Two cheeks form the body of a demolition crusher; this is the lower one. Sizes are from the jaw pivot's axis, with y towards the slewing flange, and from the body's mid-plane.

- Pivot: a 132 mm sleeve with a 144 mm collar, which seats 96 mm from the mid-plane. It is welded in and pulls with 202 kN towards the jaws.
- Two 45 mm cylinder pins at x = ±165, y = 520.3. Each loads this part with 102 kN towards the flange, or 70 kN away from it. The cylinders' eyes are 128 mm wide.
- Welded to it: the flange at y = 590, and a tie plate 160 mm wide at y = 97 to 112, ending 66 mm from the mid-plane.
- Outside, a plate locks each pin, with M8 screws at ±22 mm in x and 28 mm behind the pin.
- Hoses loop inside. A hand must reach them past a cover with six M8 screws at x = ±71, y = 454, 498 and 542.
- The upper cheek has the same interfaces, without the locking plates.
- 150 a year.

Boss and ribs, panel and ears lie at three heights, which suits a sand casting in steel. The shape is symmetrical about its long axis, so the upper cheek can come from the same pattern; only this one is tapped for the locking plates.

The pull between pivot and ears runs along two edge ribs, about 20 × 60 mm each. If they carry it alone, 202 kN gives 84 MPa of plain pull. Between them a 12 mm panel closes the body, hollow underneath for the hoses, with a 112 × 132 mm window for the hand. The ears are 24 mm thick, and 102 kN on a 45 mm pin presses them with about 100 MPa.

The ribs bend too. Ears and sleeve weld pull 15 to 18 mm nearer the mid-plane than the ribs' middle, and 202 kN × 18 mm on two sections of 20 × 60 mm adds about 150 MPa at their inner edges: some 235 MPa in all, if they carry it alone. The pins also stand about 60 mm outside the ribs, which puts another 6 kN m on each side, for ribs, panel and flange to share. So 84 MPa is not the peak: the steel's grade and the metal round the window must be settled by a stress calculation of the welded body before the pattern is made.

Round the pivot, the casting leaves a groove that widens towards the mid-plane, so the sleeve can be welded through the full 30 mm. The outside walls have 1.5° of draft. The pin holes are drilled and reamed once the body is welded, in line with the other cheek's.

The part in CadQuery (millimetres):

```python
"""Lower cheek: the upper one's casting, tapped for the keepers, the plates that lock the pins.

Drawn with its outside up: z runs outwards from the body's mid-plane.
"""

import math
import cadquery as cq

LEAD = 1  # lead-in chamfer of bores, spigots and pins
PITCHES = {5: 0.8, 6: 1, 8: 1.25, 10: 1.5, 12: 1.75}
OPEN = 30
LUG = (245, -82)  # the pin at the cylinder's other end, in the jaw, drawn shut; OPEN is the angle by which the jaw opens
BOSS_R, BOSS_Z, CHEEK_Z, RECESS_D, DRAFT = 86, 126, 66, 150, 1.5
BODY_L, BODY_HALF, RIB_W, PANEL_Z, PANEL_T, POCKET_DRAFT = 590, 116, 20, 97, 12, 4
RUN_OUT = 40  # panel and hollow are open towards the flange
EAR_Z, EAR_ROOT, EAR_THROAT, EAR_FRONT, EAR_SIDE, EAR_HALF = 90, 350, 121, 474, 202, 212
ROOM_FROM = 120
SLEEVE_D = 132
SLEEVE_SEAT = 96
SLEEVE_WELD = (3, 14)  # width at root and face of the groove by which a sleeve is welded through its boss
EAR_BLEND = 4
WINDOW, WINDOW_Y = (112, 132), 494
EMBLEM, EMBLEM_Y, STRIP, STRIP_Y, EMBLEM_T = (118, 124), 320, (128, 26), 232, 3
COVER_SCREWS = [(side * 71, y) for side in (-1, 1) for y in (454, 498, 542)]
CYL_L, REAR_PIN_X = 477, 165
EYE_PIN = 45
KEEPER_SCREWS = (22, 28)


def tapped(d, depth):
    """The steps of a blind coarse thread, drilled three pitches deeper."""
    return [(d, depth, PITCHES[d]), (d - PITCHES[d], depth + 3 * PITCHES[d])]


KEEPER_THREAD = tapped(8, 13)


def turned(point, degrees):
    """A point of the plane, turned about the origin."""
    c, s = math.cos(math.radians(degrees)), math.sin(math.radians(degrees))
    return (point[0] * c - point[1] * s, point[0] * s + point[1] * c)


JAW_PIN = turned(LUG, OPEN)
REAR_PIN = (REAR_PIN_X, JAW_PIN[1] + math.sqrt(CYL_L**2 - (JAW_PIN[0] - REAR_PIN_X) ** 2))
EAR_HOLES = [(side * REAR_PIN[0], REAR_PIN[1]) for side in (-1, 1)]


def at_height(z):
    """A horizontal workplane."""
    return cq.Workplane("XY", origin=(0, 0, z))


def rounded(corners):
    """A sketch through corners (x, y) or (x, y, radius)."""
    points = [corner[:2] for corner in corners]
    face = cq.Sketch().polygon([*points, points[0]])
    for x, y, *radius in corners:
        if radius:
            face = face.vertices(cq.selectors.NearestToPointSelector((x, y, 0))).fillet(radius[0]).reset()
    return face


def rounded_rect(size, radius):
    return cq.Sketch().rect(*size).vertices().fillet(radius).reset()


def both_sides(corners):
    """The corners of a right half, followed by their mirror images."""
    return [*corners, *[(-x, *rest) for x, *rest in reversed(corners)]]


def revolved(corners):
    """A solid of revolution about z, from corners (radius, z)."""
    return cq.Workplane("XZ").polyline(corners).close().revolve(360, (0, 0, 0), (0, 1, 0))


def drilled(steps, point=140):
    """What drills and taps take out below z = 0; the last step ends in the drill's point."""
    corners, top = [(0, 0)], 0
    for d, depth, *_ in steps:
        corners += [(d / 2, -top), (d / 2, -depth)]
        top = depth
    return revolved([*corners, (0, -top - steps[-1][0] / 2 * math.tan(math.radians(90 - point / 2)))])


def body_half_width(y):
    return BOSS_R + (BODY_HALF - BOSS_R) * y / BODY_L


def cheek_strip(inset, front, rear, radius=None):
    """The cheek's plan between two stations, set in from its sides."""
    return rounded(both_sides([(body_half_width(front) - inset, front, *([radius] if radius else [])), (body_half_width(rear) - inset, rear)]))


def ears_outline():
    return rounded(both_sides([(body_half_width(EAR_ROOT) - 6, EAR_ROOT), (EAR_THROAT, EAR_FRONT, 60), (EAR_SIDE, EAR_FRONT + 3, 22), (EAR_HALF, BODY_L)]))


def panel_outline():
    """The sunk panel between the ribs."""
    return cheek_strip(RIB_W + 1, 0, BODY_L + RUN_OUT).circle(BOSS_R - 2, mode="s").vertices("<Y").fillet(10).reset()


def level_edges(z, low, high):
    """Selects the edges at height z whose centres lie between two points of the plan."""
    return cq.selectors.BoxSelector((*low, z - 0.1), (*high, z + 0.1))


def cheek_pattern():
    """A cheek's outside: boss, ribs, sunk panel and both ears."""
    ahead = (-EAR_HALF, -BOSS_R - 1), (EAR_HALF, BODY_L - 5)
    x, y = turned((BOSS_R, 0), -math.degrees(math.atan2(BODY_HALF - BOSS_R, BODY_L)))
    rear_x = x + (BODY_L - y) * -y / x
    cheek = (
        at_height(CHEEK_Z)
        .moveTo(-x, y)
        .threePointArc((0, -BOSS_R), (x, y))
        .lineTo(rear_x, BODY_L)
        .lineTo(-rear_x, BODY_L)
        .close()
        .extrude(BOSS_Z - CHEEK_Z, taper=DRAFT)
    )
    panel = at_height(BOSS_Z).placeSketch(panel_outline()).extrude(PANEL_Z - BOSS_Z, taper=POCKET_DRAFT)
    cheek = cheek.cut(panel)
    cheek = cheek.edges(level_edges(PANEL_Z, *ahead)).fillet(5)
    cheek = cheek.edges(level_edges(BOSS_Z, *ahead)).fillet(3)

    ears = (
        at_height(CHEEK_Z)
        .placeSketch(ears_outline())
        .extrude(EAR_Z - CHEEK_Z, taper=DRAFT)
        .faces(">Z")
        .edges("not |X")
        .fillet(3)
    )
    cheek = cheek.union(ears)
    cheek = (
        cheek.edges(level_edges(EAR_Z, (-BODY_HALF, EAR_ROOT), (BODY_HALF, BODY_L - 5)))
        .filter(lambda e: e.Length() > 100)
        .fillet(EAR_BLEND)
    )

    for size, y in ((EMBLEM, EMBLEM_Y), (STRIP, STRIP_Y)):
        pad = (
            cq.Workplane("XY", origin=(0, y, PANEL_Z))
            .placeSketch(rounded_rect(size, 5))
            .extrude(EMBLEM_T, taper=20)
        )
        w, h = size[0] / 2 + 1, size[1] / 2 + 1
        cheek = cheek.union(pad).edges(level_edges(PANEL_Z, (-w, y - h), (w, y + h))).fillet(2)

    recess = at_height(BOSS_Z).circle(RECESS_D / 2).extrude(SLEEVE_SEAT - BOSS_Z, taper=DRAFT)
    return cheek.cut(recess).edges(level_edges(SLEEVE_SEAT, (-1, -1), (1, 1))).fillet(2)


def cheek_room():
    """What the core takes out of a cheek: the hollow under the panel and the service window."""
    hollow = (
        at_height(CHEEK_Z)
        .placeSketch(cheek_strip(RIB_W + 1, ROOM_FROM, BODY_L + RUN_OUT, 14))
        .extrude(PANEL_Z - PANEL_T - CHEEK_Z, taper=POCKET_DRAFT)
        .faces(">Z")
        .edges()
        .fillet(5)
    )
    window = (
        cq.Workplane("XY", origin=(0, WINDOW_Y, CHEEK_Z))
        .placeSketch(rounded_rect(WINDOW, 16))
        .extrude(PANEL_Z - CHEEK_Z, taper=DRAFT)
    )
    return hollow.union(window)


def boss_room():
    """What a second core takes out of the boss: room for the sleeve, and the groove of its weld."""
    root, face = [SLEEVE_D / 2 + width for width in SLEEVE_WELD]
    return revolved([(0, CHEEK_Z), (face, CHEEK_Z), (root, SLEEVE_SEAT), (0, SLEEVE_SEAT)])


def keeper_points(at, towards):
    """The two screws of the keeper beside the pin at `at`, which lies in the direction `towards` from it."""
    return [tuple(a + b for a, b in zip(at, turned((KEEPER_SCREWS[1], side * KEEPER_SCREWS[0]), towards))) for side in (-1, 1)]


def make_upper_cheek():
    return (
        cheek_pattern()
        .cut(cheek_room())
        .cut(boss_room())
        .copyWorkplane(at_height(EAR_Z))
        .pushPoints(EAR_HOLES)
        .cskHole(EYE_PIN, EYE_PIN + 2 * LEAD, 90)
        .copyWorkplane(at_height(BOSS_Z))
        .pushPoints(COVER_SCREWS)
        .hole(8)  # M8
    )


cheek = make_upper_cheek()
keeper_hole = drilled(KEEPER_THREAD)
for pin in EAR_HOLES:
    for x, y in keeper_points(pin, 90):
        cheek = cheek.cut(keeper_hole.translate((x, y, EAR_Z)))

result = cheek
```
